Please design the body of an air gripper, 800 a year, 55 mm across at most. The whole gripper may weigh 550 g. Datum: axis, front face z = 0.

- Jaws at 90, 210, 330°: feet 12.44 wide, z 5.53 to 14.47; necks 7.8. Tilt 6.6 Nm each.
- Wedge between them: three flats 8.47 from the axis, stopping at z 14.5; rod 5.96, O-ring 6 x 1.5.
- Piston 24.9, 8 bar: boss stops at z 18.8, land sweeps z 35.6 to 49. Spring 23 across, standing at z 18.8.
- Cap 25.9, z 51.5 to 56, under a 26 x 1.2 retaining ring.
- Front disc 28 across, back at z 1.
- Robot: M5 at 30, 150, 270° and 4 mm dowels at 0, 180°, radius 19.5; M4 from the front instead.
- Air: M5 side fittings, or rear holes at 246, 294°, radius 18.
- Switches 4 mm round, magnet z 40.6 to 51.

Sliding guides, a cylinder and a tight mass point to 7075 aluminium, turned from bar, milled and hard anodised. The body is 48 mm across and 59 long.

The T-slots are 12.5 wide from z 5.5 to 14.5. That leaves the feet 0.06 before coating, and at least 4.5 mm of lip below them against the tilt. Flat ways at 8.5 mm guide the wedge, so the 6.2 rod bore stays clear of the rod and only carries its seal. The wall between guides and cylinder is 4.3 thick, with a 23.5 seat that centres the spring.

The cylinder is 25 across. It opens by a cone to 26 for the cap, and the cone also leads the piston seal in. Side ports at z 24 and 50 lie on either side of the land's sweep, and a drilling from the rear meets each. The M5 mounting holes run through as 4.2 bores to front counterbores for M4 heads. Two C-grooves 39.5 deep cover the magnet's travel.

CAD program (CadQuery, mm):

```python
"""Housing."""

import math
import cadquery as cq

M5 = 5
M5_CORE = 4.2
BODY_D, BODY_L = 48, 59
BODY_R = BODY_D / 2
FRONT_CHAMFER, EDGE, LEAD_IN = 0.5, 0.2, 0.3
JAW_ANGLES = (90, 210, 330)
NECK_SLOT_W, GUIDE_W, GUIDE_LIP, GUIDE_FLOOR = 8, 12.5, 5.5, 14.5
LIP_CHAMFER = 0.5  # clears the root of the jaw's neck
RECESS_D, RECESS_DEPTH = 28.2, 1  # seat of the face disc
CHAMBER_D = 12  # wedge chamber
WAY_ANGLES = tuple(a - 60 for a in JAW_ANGLES)
WAY_R, WAY_W, WAY_CORNER_R = 8.5, 4.6, 3.2  # three flat ways between the T-slots guide the wedge
BORE_D, WALL_TOP, ROD_BORE_D = 25, 18.8, 6.2  # cylinder and inner wall, which only seals on the rod and stands 0.1 clear of it when coated
SPRING_SEAT_D, SPRING_SEAT_DEPTH, SPRING_SEAT_CONE_L = 23.5, 2, 1.3  # centres the spring's end coil
ROD_GROOVE_D, ROD_GROOVE_W, ROD_GROOVE_Z = 8.4, 2, 15.7  # O-ring 6 x 1.5
CAP_BORE_D, CAP_SEAT_Z, CAP_CONE_L = 26, 52.3, 0.9  # the cone stops the cap and leads the piston seal in
CLIP_GROOVE_D, CLIP_GROOVE_W, CLIP_MARGIN = 27.2, 1.3, 1.8  # DIN 472, bore 26
CLIP_TOP = BODY_L - CLIP_MARGIN
MOUNT_R, MOUNT_ANGLES = 19.5, WAY_ANGLES
MOUNT_CBORE_D, MOUNT_CBORE_DEPTH = 7.5, 4.4
MOUNT_THREAD_L = 8
DOWEL_D, DOWEL_DEPTH, DOWEL_DRILL, DOWEL_DRILL_DEPTH, DOWEL_ANGLES = 4, 6, 3.8, 7, (0, 180)
PORT_SPREAD = 21
OPEN_PORT, CLOSE_PORT = (270 + PORT_SPREAD, BODY_L - 9), (270 - PORT_SPREAD, BODY_L - 35)
PORTS = (OPEN_PORT, CLOSE_PORT)
SPOT_D, SPOT_DEPTH = 11, 0.8
PORT_THREAD_L, PORT_DRILL_L, AIR_D = 5, 7.5, 2
REAR_PORT_R, REAR_SPREAD, REAR_THREAD_L, REAR_OVERRUN = 18, 24, 6.4, 1
REAR_PORTS = ((270 + REAR_SPREAD, OPEN_PORT[1]), (270 - REAR_SPREAD, CLOSE_PORT[1]))
GROOVE_ANGLES, GROOVE_R = (313.5, 337.5), 21.5
GROOVE_D, GROOVE_MOUTH, GROOVE_L = 4.2, 3.2, 39.5
DRILL_POINT = 140  # the round of the groove ends in the drill's point


def polar(r, angle, z=0):
    return (r * math.cos(math.radians(angle)), r * math.sin(math.radians(angle)), z)


def radial_plane(r, angle, z):
    """Looks outward at that azimuth; its y is the gripper's axis."""
    return cq.Plane(origin=polar(r, angle, z), xDir=polar(1, angle + 90), normal=polar(1, angle))


profile = [
    (RECESS_D / 2 + EDGE, 0),
    (BODY_R - FRONT_CHAMFER, 0),
    (BODY_R, FRONT_CHAMFER),
    (BODY_R, BODY_L - EDGE),
    (BODY_R - EDGE, BODY_L),
    (CAP_BORE_D / 2 + LEAD_IN, BODY_L),
    (CAP_BORE_D / 2, BODY_L - 2 * LEAD_IN),
    (CAP_BORE_D / 2, CLIP_TOP),
    (CLIP_GROOVE_D / 2, CLIP_TOP),
    (CLIP_GROOVE_D / 2, CLIP_TOP - CLIP_GROOVE_W),
    (CAP_BORE_D / 2 + LEAD_IN, CLIP_TOP - CLIP_GROOVE_W),  # leads the cap seal past the groove
    (CAP_BORE_D / 2, CLIP_TOP - CLIP_GROOVE_W - LEAD_IN),
    (CAP_BORE_D / 2, CAP_SEAT_Z),
    (BORE_D / 2, CAP_SEAT_Z - CAP_CONE_L),
    (BORE_D / 2, WALL_TOP + SPRING_SEAT_DEPTH + SPRING_SEAT_CONE_L),
    (SPRING_SEAT_D / 2, WALL_TOP + SPRING_SEAT_DEPTH),
    (SPRING_SEAT_D / 2, WALL_TOP),
    (ROD_BORE_D / 2, WALL_TOP),
    (ROD_BORE_D / 2, ROD_GROOVE_Z + ROD_GROOVE_W),
    (ROD_GROOVE_D / 2, ROD_GROOVE_Z + ROD_GROOVE_W),
    (ROD_GROOVE_D / 2, ROD_GROOVE_Z),
    (ROD_BORE_D / 2, ROD_GROOVE_Z),
    (ROD_BORE_D / 2, GUIDE_FLOOR + LEAD_IN),
    (ROD_BORE_D / 2 + LEAD_IN, GUIDE_FLOOR),
    (CHAMBER_D / 2, GUIDE_FLOOR),
    (CHAMBER_D / 2, RECESS_DEPTH + LEAD_IN),
    (CHAMBER_D / 2 + LEAD_IN, RECESS_DEPTH),
    (RECESS_D / 2, RECESS_DEPTH),
    (RECESS_D / 2, EDGE),
]
housing = cq.Workplane("XZ").polyline(profile).close().revolve(360, (0, 0, 0), (0, 1, 0))

# T-slots of the jaws
half_slot = [
    (NECK_SLOT_W / 2 + EDGE, 0),
    (NECK_SLOT_W / 2, EDGE),
    (NECK_SLOT_W / 2, GUIDE_LIP - LIP_CHAMFER),
    (NECK_SLOT_W / 2 + LIP_CHAMFER, GUIDE_LIP),
    (GUIDE_W / 2, GUIDE_LIP),
    (GUIDE_W / 2, GUIDE_FLOOR),
]
t_slot = half_slot + [(-x, y) for x, y in reversed(half_slot)]
for a in JAW_ANGLES:
    housing = housing.cut(cq.Workplane(radial_plane(0, a, 0)).polyline(t_slot).close().extrude(BODY_D))

# Ways of the wedge, with their lead-ins
for a in WAY_ANGLES:
    way = cq.Plane(origin=polar(WAY_R - WAY_CORNER_R, a, RECESS_DEPTH), xDir=polar(1, a + 90), normal=(0, 0, 1))
    housing = housing.cut(
        cq.Workplane(way)
        .slot2D(WAY_W + 2 * WAY_CORNER_R, 2 * WAY_CORNER_R)
        .extrude(GUIDE_FLOOR - RECESS_DEPTH)
    )
    housing = housing.cut(
        cq.Workplane(way)
        .slot2D(WAY_W + 2 * (WAY_CORNER_R + LEAD_IN), 2 * (WAY_CORNER_R + LEAD_IN))
        .extrude(2 * LEAD_IN, taper=45)
    )

# Mounting holes and dowel holes
front = cq.Workplane("YX")  # faces down, so azimuths count back from +Y
rear = cq.Workplane("XY", origin=(0, 0, BODY_L))
front_mounts = [polar(MOUNT_R, 90 - a) for a in MOUNT_ANGLES]
rear_mounts = [polar(MOUNT_R, a) for a in MOUNT_ANGLES]
dowels = [polar(MOUNT_R, a) for a in DOWEL_ANGLES]
housing = (
    housing.copyWorkplane(front)
    .pushPoints(front_mounts)
    .cskHole(MOUNT_CBORE_D, MOUNT_CBORE_D + 2 * EDGE, 90, MOUNT_CBORE_DEPTH)
    .pushPoints(front_mounts)
    .hole(M5_CORE, BODY_L)
)
housing = (
    housing.copyWorkplane(rear)
    .pushPoints(rear_mounts)
    .cskHole(M5, M5 + 2 * EDGE, 90, MOUNT_THREAD_L)
    .pushPoints(dowels)
    .cskHole(DOWEL_D, DOWEL_D + 2 * LEAD_IN, 90, DOWEL_DEPTH)
    .pushPoints(dowels)
    .hole(DOWEL_DRILL, DOWEL_DRILL_DEPTH)
)

# Side ports, each met by a drilling from the rear face
for angle, z in PORTS:
    port = cq.Workplane(radial_plane(BODY_R - SPOT_DEPTH, angle, z))
    housing = (
        housing.cut(port.circle(SPOT_D / 2).extrude(2 * SPOT_DEPTH))
        .copyWorkplane(port)
        .pushPoints([(0, 0)])
        .cskHole(M5, M5 + 2 * EDGE, 90, PORT_THREAD_L)
        .pushPoints([(0, 0)])
        .hole(M5_CORE, PORT_DRILL_L)
        .pushPoints([(0, 0)])
        .hole(AIR_D, BODY_R - BORE_D / 2)
    )
for angle, z in REAR_PORTS:
    housing = (
        housing.copyWorkplane(rear)
        .pushPoints([polar(REAR_PORT_R, angle)])
        .hole(M5, REAR_THREAD_L)
        .pushPoints([polar(REAR_PORT_R, angle)])
        .hole(M5_CORE, BODY_L - z + REAR_OVERRUN)
    )

# Switch grooves
point_l = GROOVE_D / 2 / math.tan(math.radians(DRILL_POINT / 2))
for a in GROOVE_ANGLES:
    housing = housing.cut(
        cq.Workplane("XZ", origin=polar(GROOVE_R, a, BODY_L))
        .polyline([(0, 0), (GROOVE_D / 2, 0), (GROOVE_D / 2, -GROOVE_L), (0, -GROOVE_L - point_l)])
        .close()
        .revolve(360, (0, 0, 0), (0, 1, 0))
    )
    housing = housing.cut(
        cq.Workplane(radial_plane(GROOVE_R, a, BODY_L))
        .slot2D(2 * GROOVE_L, GROOVE_MOUTH, 90)
        .extrude(BODY_R - GROOVE_R)
    )

result = housing
```
